A ball nut that turns at 18 rpm to lift a press's screw needs a rotating carrier, which passes 13.2 kN of downward thrust, 15.8 in a fault, to the bearings and takes 14 N m from a gear wheel. Measured down from the face under the nut's 48 mm flange, which has six 5.5 mm holes on a 38 mm circle at 0, 45, 135, 180, 225 and 315 degrees, the wheel's 50 mm bore reaches to 4 mm, a 30 x 47 x 11 thrust bearing starts at 12, a taper bearing of 30 mm bore fills 32 to 49, and an M30x1.5 lock nut 49 to 61. The 16 mm screw dips up to 51.5 mm below the face, a cover closes the space at 63.5, everything runs in grease, and 300 are needed a year.

Thrust comes down on a broad head and leaves through the bearing just beneath it, so the long part below only has to centre and clamp. The head is 50 mm across and 12 thick. Even if all the force crossed it at the journal, the shear would be 13,240 / (π × 30 × 12) = 12 MPa, so C45 is enough without hardening.

An 18 mm bore right through lets the 16 mm screw run down inside with 1 mm free all round.

Six M5 threads, 7.5 mm deep, in the head clamp nut and wheel together. The rim of the head centres the wheel.

The journal is 30 m6, a light press in both bearings. A relief of 27.7 mm separates it from the thread, so the lock nut can push the taper bearing home.

It is turned from bar; journal and rim are ground in one setting, so that the wheel runs true to the bearings. The corner between journal and head has a radius of 0.4 mm, with 0.3 to 0.5 allowed, and the grinding wheel is dressed to it. A grinding wheel cannot leave a sharp corner, and one rounded by more than the 0.6 mm of the thrust washer's own corner could hold the bearing off its face. An undercut 2.5 mm wide would leave the washer, 3.75 thick, only 1.25 of journal to centre on.

The model, in CadQuery:

```python
"""Nut spindle, standing on its threaded end at z = 0; the face under the nut's flange is at z = 62."""

import math
import cadquery as cq

EDGE = 0.5
SLIP = 0.03  # play of a spigot in its H7 seat
THREAD_LEAD_IN = 1
CORNER_R = 0.4  # 0.3 to 0.5, ground; the thrust washer's own corner is 0.6
FOOT_H = 12
CABINET_H = 150
BASE_Z = FOOT_H + CABINET_H
NUT_FLANGE_T = 10
NUT_PCD = 38
NUT_ANGLES = (0, 45, 135, 180, 225, 315)
NUT_HOLES = [(NUT_PCD / 2 * math.cos(math.radians(a)), NUT_PCD / 2 * math.sin(math.radians(a))) for a in NUT_ANGLES]
WHEEL_T = 12
WHEEL_WEB = 4
WHEEL_Z = BASE_Z - 2 - WHEEL_T
NUT_Z = WHEEL_Z + WHEEL_T - WHEEL_WEB - NUT_FLANGE_T
JOURNAL_D, SPINDLE_HEAD_D, SPINDLE_HEAD_T, SPINDLE_BORE, SPINDLE_TAP = 30, 50, 12, 18, 7.5
JOURNAL_PRESS, SPINDLE_NECK_D, SPINDLE_NECK_W = 0.015, 27.7, 3  # m6; relief of the lock nut's thread
THRUST_H = 11
TAPER_H = 17
LOCK_NUT_H = 12
WEB_T = 6
CAGE_ROOM = 3
THRUST_Z = NUT_Z - SPINDLE_HEAD_T - THRUST_H
TAPER_Z = THRUST_Z - WEB_T - CAGE_ROOM
LOCK_NUT_Z = TAPER_Z - TAPER_H
SPINDLE_Z = LOCK_NUT_Z - LOCK_NUT_H - 1
SPINDLE_L, SPINDLE_NECK_H = NUT_Z - SPINDLE_Z, LOCK_NUT_Z - SPINDLE_Z - 1.5

spindle = (
    cq.Workplane("XY")
    .circle(JOURNAL_D / 2).extrude(SPINDLE_NECK_H)  # M30x1.5 for the lock nut
    .faces("<Z").edges().chamfer(THREAD_LEAD_IN)
    .faces(">Z").workplane()
    .circle(SPINDLE_NECK_D / 2).extrude(SPINDLE_NECK_W)
    .faces(">Z").workplane()
    .circle((JOURNAL_D + JOURNAL_PRESS) / 2)
    .extrude(SPINDLE_L - SPINDLE_HEAD_T - SPINDLE_NECK_H - SPINDLE_NECK_W)  # carries both bearings
    .faces(">Z").workplane()
    .circle((SPINDLE_HEAD_D - SLIP) / 2).extrude(SPINDLE_HEAD_T)
    .edges(cq.selectors.RadiusNthSelector(-2)).edges(">Z").fillet(CORNER_R)  # between journal and head
    .edges(cq.selectors.RadiusNthSelector(-1)).chamfer(EDGE)
    .faces(">Z").workplane().hole(SPINDLE_BORE)
    .faces(">Z").edges(cq.selectors.RadiusNthSelector(0)).chamfer(EDGE)
    .faces(">Z").workplane().pushPoints(NUT_HOLES).hole(5, SPINDLE_TAP)
)

result = spindle
```
